A hollow cast wall on a robot's turntable has a three-cornered opening that must be covered against knocks and direct splashes. In the plane of the wall, with the opening's lower front corner as datum, the other corners lie at (128, −36) and (10, 149) mm, all rounded to 12 mm, and M5 threads are ready at (−5, −5), (120, −29) and (12, 132). The wall's flat face is left as cast. In front of the opening a round drum of the same casting, of 240.5 mm radius about (−250, 154), stands 38 mm out of that face, and so does a ledge 27 mm below the opening's lower side. The part carries no steady load, comes off for access, and is needed 150 times a year.

A flat plate is enough, since the wall is flat and nothing but a knock pushes on it. I take the opening's outline and move it outward by 20 mm all round. That covers the three threads and leaves about 7 mm of metal outside the corner hole at the datum. The corners grow to a 32 mm radius.

That outline alone would bring the upper corner within 0.3 mm of the drum. The drum's side is left as cast and can be out by 2 mm or more, so on some castings the cover wouldn't go on. I therefore cut its front edge back to an arc of 245 mm radius about the drum's centre. That takes off 4.2 mm at the most, gives 4.5 mm of air, and still leaves 15 mm of metal between the upper hole and that edge. The cover laps the opening by nearly 16 mm there.

Mild steel 3 mm thick stays flat between three screws and takes the same paint as the casting. The laser cuts outline and 5.5 mm screw holes in one go, so an odd shape costs no more than a square one, and no tool has to be paid for. The holes leave half a millimetre for the scatter of the threads.

The model, in build123d:

```python
"""Cheek cover. x runs to the rear and y up, from the robot's own origin: the opening's lower front corner, the brief's datum, is at (-150, 836). The back lies on the wall at z = 0."""

import math
from collections import namedtuple
from build123d import *

Thread = namedtuple("Thread", "pitch core clear head key sink")
METRIC = {3: Thread(0.5, 2.5, 3.4, 5.5, 2.5, 6.5), 4: Thread(0.7, 3.3, 4.5, 7, 3, 8), 5: Thread(0.8, 4.2, 5.5, 8.5, 4, 10), 6: Thread(1, 5, 6.6, 10, 5, 11),
          8: Thread(1.25, 6.8, 9, 13, 6, 15), 10: Thread(1.5, 8.5, 11, 16, 8, 18), 12: Thread(1.75, 10.2, 13.5, 18, 10, 20),
          16: Thread(2, 14, 17.5, 24, 14, 26), 20: Thread(2.5, 17.5, 22, 30, 17, 33)}
CHEEK_WINDOW = [(-150, 836, 12), (-22, 800, 12), (-140, 985, 12)]
SHEET_T = 3
DRUM, DRUM_GAP = (-400, 990, 240.5), 4.5  # the cast drum in front: its centre and radius, and how far the cover's edge stays off it


def belt(circles, inset=0):
    """The face inside a belt that runs anticlockwise round circles (x, y, r); with r under 0 it passes inside of that one."""
    circles = [(Vector(x, y), r - inset) for x, y, r in circles]
    runs = []
    for (a, ra), (b, rb) in zip(circles, circles[1:] + circles[:1]):
        out = (b - a).normalized().rotate(Axis.Z, -math.degrees(math.acos((ra - rb) / (b - a).length)))
        runs.append((a + out * ra, b + out * rb))
    with BuildSketch(mode=Mode.PRIVATE) as face:
        with BuildLine():
            for (start, end), (after, _) in zip(runs, runs[1:] + runs[:1]):
                Line(start, end)
                if (after - end).length > 1e-6:
                    TangentArc(end, after, tangent=end - start)
        make_face()
    return face.sketch.face() if face.sketch.face().normal_at().Z > 0 else -face.sketch.face()


def polygon(corners, inset=0):
    """The face inside corners (x, y) or (x, y, radius); inset moves every side inward."""
    points = [Vector(c[0], c[1]) for c in corners]
    if sum(a.cross(b).Z for a, b in zip(points, points[1:] + points[:1])) < 0:
        return polygon(corners[::-1], inset)
    circles = []
    for k, corner in enumerate(corners):
        a, b = (points[k] - points[k - 1]).normalized(), (points[(k + 1) % len(points)] - points[k]).normalized()
        left = math.copysign(1, a.cross(b).Z)
        r = left * max(corner[2] - left * inset, 4) if len(corner) > 2 else 0
        centre = points[k] + (a + b).rotate(Axis.Z, 90) * ((r + inset) / (1 + a.dot(b)))
        circles.append((centre.X, centre.Y, r))
    return belt(circles)


def disc(x, y, r):
    return Pos(x, y) * Face(Wire.make_circle(r))


CHEEK_SCREWS = [(-155, 831), (-30, 807), (-138, 968)]
Plate = namedtuple("Plate", "outline thickness windows holes taps", defaults=((), (), ()))
passing = lambda points, m: [(x, y, METRIC[m].clear) for x, y in points]
CHEEK_COVER = Plate(polygon(CHEEK_WINDOW, -20), SHEET_T, windows=[disc(*DRUM[:2], DRUM[2] + DRUM_GAP)], holes=passing(CHEEK_SCREWS, 5))
plate = CHEEK_COVER

with BuildPart() as sheet:
    with BuildSketch():
        add(plate.outline)
        for window in (*plate.windows, *(disc(x, y, d / 2) for x, y, d in (*plate.holes, *plate.taps))):
            add(window, mode=Mode.SUBTRACT)
    extrude(amount=plate.thickness, dir=(0, 0, 1))

result = sheet.part
```
